A small wheel presses on the back of a drive belt to keep it tight. It turns on this pin, which stands out from a swinging steel arm.

All distances are from the arm's face on the wheel's side.
- Arm: 4 mm thick, with a 10.2 mm hole for the pin.
- Wheel: runs on two 6000 ball bearings (10 x 26 x 8) with a 3 mm spacer between their inner rings. This 19 mm stack must start 3 mm from the arm, so that the wheel lines up with the belt.
- The belt pushes sideways with up to 500 N, 13 mm from the arm.
- A flywheel's face turns past 26 mm from the arm. Nothing may reach it.
- The bearings must come off for replacement.
- The drive is enclosed and dry. One pin per machine, 20,000 machines a year.

With the flywheel so near, there is no room for a nut on the free end. The bearings are held by a 10 mm circlip instead, and the pin ends 1 mm beyond its groove, at 24.1 mm. That leaves 1.9 mm to the flywheel.

The pin is turned from mild steel bar. A collar, 14 mm across and 3 mm thick, sets the wheel's distance from the arm; it touches only the bearing's inner ring. Beyond it the journal is 9.99 mm when plated, an easy fit in the 10 mm bores. It is turned to 9.975 mm, as 5 to 8 µm of zinc adds 0.010 to 0.016 mm to the diameter; turned to 9.99 mm, it would bind in the bearings. The groove starts 19 mm from the collar and is 1.1 mm wide for a 1 mm clip, so the stack has almost no end play.

On the other side a 4 mm long spigot fills the arm's hole and ends flush. The pin is welded to the arm and zinc plated afterwards. At the arm's face, 500 N x 13 mm is 6.5 N m, which gives 66 MPa in the spigot.

The part in OpenSCAD (millimetres):

```openscad
// Idler pin. z = 0 is the collar's face at the bearing; the arm's face is at z = 3, and the free end points to -z.

$fn = 96;

plate = 3;
small_race = 8;
spacer_t = 3;
idler_t = 4;
axle_d = 14;
idler_w = 2 * small_race + spacer_t;

// DIN 471, 10 x 1
idler_pin_d = 9.99;
idler_groove = [9.6, -idler_w - 1.1, -idler_w];
idler_pin_end = -idler_w - 2.1;

groove_d = idler_groove[0];
groove_z0 = idler_groove[1];
groove_z1 = idler_groove[2];

eps = 0.01;

module groove() {
    translate([0, 0, groove_z0])
        linear_extrude(groove_z1 - groove_z0)
            difference() {
                circle(d = axle_d);
                circle(d = groove_d);
            }
}

difference() {
    union() {
        translate([0, 0, idler_pin_end])
            cylinder(d = idler_pin_d, h = plate + idler_t - idler_pin_end);
        cylinder(d = axle_d, h = plate);
    }
    groove();
}
```
